The middle section of a micro servo's case carries the motor, sensor and gear pins, and must pass a 30 × 13.6 mm opening; 200,000 a year are needed. From the centre of its upper joint face (x along the case, z up), it holds a 3 × 6 × 2.5 mm bearing at x 7.3, top at z −1.5, with a 9 mm square potentiometer below it from z −4.9; a 12 × 10 × 15 mm flatted motor at x −6.31, front face at z −2.4, with a 4 mm boss and a 2.87 mm pinion up to z −0.4; a 3.2 mm bush at x −0.05 (40 N); and a 1.24 mm pin at x −6.46 (16 N), whose gear stands at z 0.95. A 10.74 mm wheel just above the bush, at z −1.3 to −0.5, must reach the motor pinion, the lower cover joins at z −13.6, and four 1.4 mm screws pass at x ±13.1, y ±4.85. A 0.8 mm control board, soldered to the motor, lies at z −18.2 to −17.4 and needs its 9.3 mm wide end lined up at x 9.3. At its +x end the lower joint must close the cover's 5 mm cable window onto a rubber grommet.

One piece has to place every axis, so it is an ABS moulding, cored from both ends, with walls about 1.05 mm thick at the joints and a 0.9 mm deck between motor and gears.

The pin at x −6.46 falls almost over the motor pinion. A hood with a 0.9 mm roof bridges the pinion and carries the pin in a 1.22 mm hole that ends in a conical ledge. The hood is open on the side where the wheel comes in. Its inside narrows upward from the motor's 4.04 mm pilot hole, so the lower core can form it and draw out.

Below the deck, a cross wall and four ribs hold the motor. More ribs key the potentiometer, which seats under the bearing's housing. The bush hole goes through the deck, and the cross wall below stops the bush.

The screw holes are 1.6 mm at mid-height and widen toward both joints, where the two cores draw. A 0.5 mm tongue round the upper joint lines up the lid.

The model, in CadQuery:

```python
"""Middle case. Levels are heights above the floor on which the heads of the case screws stand: the upper joint face, the brief's z 0, is at z = 20 here."""

import math
import cadquery as cq

LENGTH, WIDTH, CORNER_R = 29.6, 13.2, 1.0
WALL, PLATE = 1.05, 0.9  # outer walls; deck and hood
DRAFT, BOSS_DRAFT = 0.6, 0.05  # in degrees, and as the change in radius of a short boss or hole
BASE = 0.3
LOWER_SEAM = 6.4
UPPER_SEAM = 20.0
EDGE_R = 0.2
SEAM_BREAK = 0.1
LAP_THICK, LAP_HIGH, LAP_PLAY = 0.5, 0.4, 0.05  # tongue of both seams
RIB, TIE_RIB, RIB_PLAY, LEAD_IN, ROOM_R = 1.2, 1.1, 0.05, 0.3, 0.3
SCREW_PITCH_X, SCREW_PITCH_Y = 26.2, 9.7
SCREW_CLEAR = 1.6
POST_R = 1.8
WHEEL_D = 10.74  # first, second and third wheels
MOTOR_CENTRES, FAST_CENTRES, LAST_CENTRES = 6.26, 6.41, 7.35  # 6.3, 6.45 and 7.5, drawn in by the shifts
OUTPUT_X = 7.3
MIDDLE_X = OUTPUT_X - LAST_CENTRES
END_X, MOTOR_X = MIDDLE_X - FAST_CENTRES, MIDDLE_X - MOTOR_CENTRES
GEAR_BORE = 1.25
PIN_POINT = 0.2
SEAT_CHAMFER = 0.1
PIN_D = GEAR_BORE - 0.01
PIN_TIGHT = 0.02  # the end pin in the hood
BUSH_D = 3.2
GEAR_GAP = 0.25
END_FLOAT = 0.1
UNIT_PLAY = 0.02
MOTOR_D = 12.0
MOTOR_FLATS = 10.0
MOTOR_LONG = 15.0
MOTOR_BOSS_D = 4.0
MOTOR_BOSS_HIGH = 0.6
MOTOR_PINION_LONG = 1.3
PINION_SHIM = 0.1
SHAFT_ROOM = 0.35  # over the pinion, for the rotor's end play
MOTOR_PILOT = MOTOR_BOSS_D + 2 * UNIT_PLAY
BOARD_THICK = 0.8
SOLDER_ROOM = 1.0
POCKET_DEEP = 0.55
LEG_X, LEG_WIDE, LEG_GROOVE = 9.3, 2.0, 0.2  # the legs slide into shallow grooves of the cover
FLOOR = BASE + WALL
BOARD_Z = FLOOR - POCKET_DEEP + SOLDER_ROOM
DECK_UNDER = BOARD_Z + BOARD_THICK + MOTOR_LONG
THRUST_HIGH, THRUST_D = 0.1, 2.6
DECK_TOP = DECK_UNDER + PLATE
MOTOR_PINION_Z = DECK_UNDER + MOTOR_BOSS_HIGH + PINION_SHIM
HOOD_UNDER = MOTOR_PINION_Z + MOTOR_PINION_LONG + SHAFT_ROOM
GEAR_2_Z = HOOD_UNDER + PLATE + THRUST_HIGH
HOOD_TAPER, HOOD_STEP = 4.0, 0.15
CRADLE_END, SEAT_END = 9.0, 12.4  # lower ends of the ribs round motor and potentiometer
MOTOR_RIB_PITCH = 4.4
POT_RIB_PITCH = 4.0
LOWER_BEARING_D, LOWER_BEARING_WIDE = 6.0, 2.5
RING_WALL = 0.6
RING_TIGHT = 0.04
LOWER_BEARING_Z = DECK_TOP - LOWER_BEARING_WIDE
POT_SIDE = 9.0
POT_TOP = LOWER_BEARING_Z - PLATE
GROMMET_WIDE = 5.8
SLOPE = math.tan(math.radians(DRAFT))
SCREW_SPOTS = [(x * SCREW_PITCH_X / 2, y * SCREW_PITCH_Y / 2) for x in (-1, 1) for y in (-1, 1)]
LOWER_INSET = (UPPER_SEAM - LOWER_SEAM) * SLOPE
END_WALL_X, GROOVE_Y = LENGTH / 2 - LOWER_INSET - WALL, WIDTH / 2 - LOWER_INSET - WALL + LEG_GROOVE


def outline():
    """The case in plan."""
    return cq.Sketch().rect(LENGTH, WIDTH).vertices().fillet(CORNER_R).reset()


def room_plan(inset, shrink=0.0):
    """The room inside the walls, less the four screw posts in its corners; shrink moves its whole edge inward."""
    half_x, half_y, post_r = LENGTH / 2 - inset - shrink, WIDTH / 2 - inset - shrink, POST_R + shrink
    x, y = SCREW_PITCH_X / 2 - post_r, SCREW_PITCH_Y / 2 - post_r
    points = [(half_x, -y), (half_x, y), (x, y), (x, half_y), (-x, half_y), (-x, y),
              (-half_x, y), (-half_x, -y), (-x, -y), (-x, -half_y), (x, -half_y), (x, -y)]
    posts = cq.selectors.BoxSelector((-x - 0.01, -y - 0.01, -1), (x + 0.01, y + 0.01, 1))
    return (
        cq.Sketch()
        .polygon(points + points[:1])
        .vertices("<X or >X or <Y or >Y")
        .fillet(ROOM_R - shrink)
        .reset()
        .vertices(posts)
        .fillet(post_r)
        .reset()
    )


def drafted_room(inset, mouth, end):
    """That room from its mouth to its end, with draft."""
    far = room_plan(inset, (end - mouth) * SLOPE).moved(cq.Location((0, 0, end - mouth)))
    return cq.Workplane(origin=(0, 0, mouth)).placeSketch(room_plan(inset), far).loft(ruled=True)


def lap(inset, play=0.0):
    """The tongue of a seam in plan: the inner half of each wall, between the screw posts. With play, the rebate that takes it."""
    return (
        cq.Sketch()
        .rect(LENGTH - 2 * (inset - LAP_THICK - play), WIDTH - 2 * (inset - LAP_THICK - play))
        .rect(LENGTH - 2 * (inset + 2 * play), WIDTH - 2 * (inset + 2 * play), mode="s")
        .push(SCREW_SPOTS)
        .rect(2 * (POST_R + ROOM_R + LAP_THICK - play), 2 * (POST_R + ROOM_R + END_FLOAT - play), mode="s")
        .reset()
    )


def lower_lap(play=0.0):
    """The lower seam has neither tongue nor rebate at the legs, nor at the cable window, where the whole wall bears on the grommet's neck."""
    return (
        lap(LOWER_INSET + WALL, play)
        .push([(END_WALL_X, 0)])
        .rect(2 * WALL, GROMMET_WIDE + 2 * END_FLOAT, mode="s")
        .reset()
        .push([(LEG_X, 0)])
        .rect(LEG_WIDE + 2 * (WALL - play), WIDTH, mode="s")
        .reset()
    )


def drafted(plan, start, end, draft=DRAFT):
    """A body on a plan that narrows from one level down to another."""
    return cq.Workplane().placeSketch(plan).extrude(start - end, taper=draft).mirror("XY").translate((0, 0, start))


def pinion_room():
    """The pilot for the motor's boss, and above it the room for its pinion under the hood."""
    pilot = MOTOR_PILOT / 2
    return (
        cq.Workplane("XZ", origin=(MOTOR_X, 0, 0))
        .polyline([(0, DECK_UNDER), (pilot + LEAD_IN, DECK_UNDER), (pilot, DECK_UNDER + LEAD_IN), (pilot, DECK_TOP),
                   (pilot - (HOOD_UNDER - DECK_TOP) * math.tan(math.radians(HOOD_TAPER)), HOOD_UNDER), (0, HOOD_UNDER)])
        .close()
        .revolve(360, (0, 0, 0), (0, 1, 0))
    )


def rib(x, y, along_x, along_y, end):
    """A rib that hangs from the deck down to a level. Below, the ends of its longer side are chamfered: a lead-in for the potentiometer, while the motor has its own rounded edge."""
    return (
        drafted(cq.Sketch().rect(along_x, along_y), DECK_UNDER, end)
        .faces("<Z")
        .edges("<Y or >Y" if along_y > along_x else "<X or >X")
        .chamfer(LEAD_IN)
        .translate((x, y, 0))
    )


def board_leg():
    """A rib beside the potentiometer that runs on past the seam, and lines the board up while it is soldered."""
    face, side = POT_SIDE / 2 + RIB_PLAY, WIDTH / 2 - WALL / 2
    groove = GROOVE_Y - LAP_PLAY
    beyond = (
        cq.Workplane("YZ")
        .polyline([(groove, LOWER_SEAM), (groove - LOWER_SEAM * SLOPE, 0), (groove + WALL, 0), (groove + WALL, LOWER_SEAM)])
        .close()
        .extrude(LENGTH / 2, both=True)
    )
    return (
        drafted(cq.Sketch().rect(LEG_WIDE, side - face), DECK_UNDER, BOARD_Z)
        .translate((LEG_X, (face + side) / 2, 0))
        .cut(beyond)
        .faces("<Z")
        .edges("<Y")
        .chamfer(EDGE_R)
    )


def cone(x, y, z, low_r, high_r, high):
    """An upright cone that stands on a point."""
    return cq.Solid.makeCone(low_r, high_r, high, cq.Vector(x, y, z))


outside, pilot = LOWER_BEARING_D - RING_TIGHT, MOTOR_PILOT / 2
side, leg = WIDTH / 2 - WALL / 2, board_leg()
wheel_room = WHEEL_D / 2 + GEAR_GAP
hood = (  # bridges the motor pinion and carries the pin of the second gear
    cq.Workplane(origin=(MOTOR_X, 0, DECK_TOP))
    .circle(pilot + WALL)
    .extrude(GEAR_2_Z - THRUST_HIGH - DECK_TOP, taper=2 * DRAFT)
    .cut(cone(MIDDLE_X, 0, DECK_TOP, wheel_room, wheel_room + BOSS_DRAFT, GEAR_2_Z - DECK_TOP))
    .union(cq.Workplane(origin=(MOTOR_X, 0, HOOD_UNDER)).circle(pilot - HOOD_STEP).extrude(PLATE, taper=HOOD_TAPER))
)

case = drafted(outline(), UPPER_SEAM, LOWER_SEAM).edges("<Z or >Z").chamfer(SEAM_BREAK)

# Gear deck, with the tongue of the upper seam round it
case = (
    case.union(cq.Workplane(origin=(0, 0, UPPER_SEAM)).placeSketch(lap(WALL)).extrude(LAP_HIGH))
    .cut(cq.Workplane(origin=(0, 0, DECK_TOP)).placeSketch(room_plan(WALL)).extrude(UPPER_SEAM + LAP_HIGH - DECK_TOP))
    .union(hood)
    .union(cq.Workplane(origin=(END_X, 0, GEAR_2_Z)).circle(THRUST_D / 2).extrude(-THRUST_HIGH))
)

# Room for motor, potentiometer and wires, with the rebate of the lower seam
case = case.cut(drafted_room(LOWER_INSET + WALL, LOWER_SEAM, DECK_UNDER)).cut(
    cq.Workplane(origin=(0, 0, LOWER_SEAM)).placeSketch(lower_lap(LAP_PLAY)).extrude(LAP_HIGH + END_FLOAT)
)

# A cross wall and four ribs cradle the motor; four ribs and the board's two legs key the potentiometer.
cross_x = MOTOR_X + MOTOR_D / 2 + 2 * RIB_PLAY
case = case.union(rib(cross_x + RIB / 2, 0, RIB, 2 * side, CRADLE_END))
for x, face, end in ((MOTOR_X - MOTOR_RIB_PITCH / 2, MOTOR_FLATS / 2, CRADLE_END), (MOTOR_X + MOTOR_RIB_PITCH / 2, MOTOR_FLATS / 2, CRADLE_END),
                     (OUTPUT_X - POT_RIB_PITCH / 2, POT_SIDE / 2, SEAT_END)):
    for way in (-1, 1):
        case = case.union(rib(x, way * (face + RIB_PLAY + side) / 2, RIB, side - face - RIB_PLAY, end))
case = case.union(leg).union(leg.mirror("XZ"))
for start, stop in ((cross_x + RIB / 2, OUTPUT_X - POT_SIDE / 2 - RIB_PLAY), (OUTPUT_X + POT_SIDE / 2 + RIB_PLAY, END_WALL_X + WALL / 2)):
    case = case.union(rib((start + stop) / 2, 0, stop - start, RIB, SEAT_END))

# Housing of the lower bearing, tied to the walls; the potentiometer seats on its underside.
clear = outside / 2 - RING_WALL
bearing_room = (
    cq.Workplane("XZ", origin=(OUTPUT_X, 0, 0))
    .polyline([(0, POT_TOP), (clear, POT_TOP), (clear, LOWER_BEARING_Z), (outside / 2, LOWER_BEARING_Z), (outside / 2, DECK_TOP - LEAD_IN),
               (outside / 2 + LEAD_IN, DECK_TOP), (0, DECK_TOP)])
    .close()
    .revolve(360, (0, 0, 0), (0, 1, 0))
)
case = (
    case.union(
        cq.Workplane(origin=(OUTPUT_X, 0, POT_TOP)).box(POT_SIDE + RIB, TIE_RIB, DECK_UNDER - POT_TOP, centered=(True, True, False))
    )
    .union(drafted(cq.Sketch().circle(outside / 2 + WALL), DECK_UNDER, POT_TOP).translate((OUTPUT_X, 0, 0)))
    .cut(bearing_room)
    .cut(pinion_room())
)

# The middle pin and its bush stop on the cross wall, the end pin on a conical ledge.
seat = (PIN_D - PIN_TIGHT) / 2
case = (
    case.cut(cq.Workplane(origin=(MIDDLE_X, 0, DECK_TOP)).circle(BUSH_D / 2).extrude(-PLATE))
    .cut(cone(MIDDLE_X, 0, DECK_TOP - 2 * SEAT_CHAMFER, BUSH_D / 2 - SEAT_CHAMFER, BUSH_D / 2 + SEAT_CHAMFER, 2 * SEAT_CHAMFER))
    .cut(cq.Workplane(origin=(END_X, 0, GEAR_2_Z)).circle(seat).extrude(-(GEAR_2_Z - HOOD_UNDER - PIN_POINT)))
    .cut(cone(END_X, 0, GEAR_2_Z - 2 * SEAT_CHAMFER, seat - SEAT_CHAMFER, seat + SEAT_CHAMFER, 2 * SEAT_CHAMFER))
    .cut(cone(END_X, 0, HOOD_UNDER, seat - PIN_POINT, seat, PIN_POINT))
)

# The screw holes widen from the middle toward both seams.
waist = (LOWER_SEAM + UPPER_SEAM) / 2
for x, y in SCREW_SPOTS:
    case = case.cut(cone(x, y, waist, SCREW_CLEAR / 2, SCREW_CLEAR / 2 + LOWER_INSET / 2, UPPER_SEAM - waist))
    case = case.cut(cone(x, y, LOWER_SEAM, SCREW_CLEAR / 2 + LOWER_INSET / 2, SCREW_CLEAR / 2, waist - LOWER_SEAM))

result = case
```
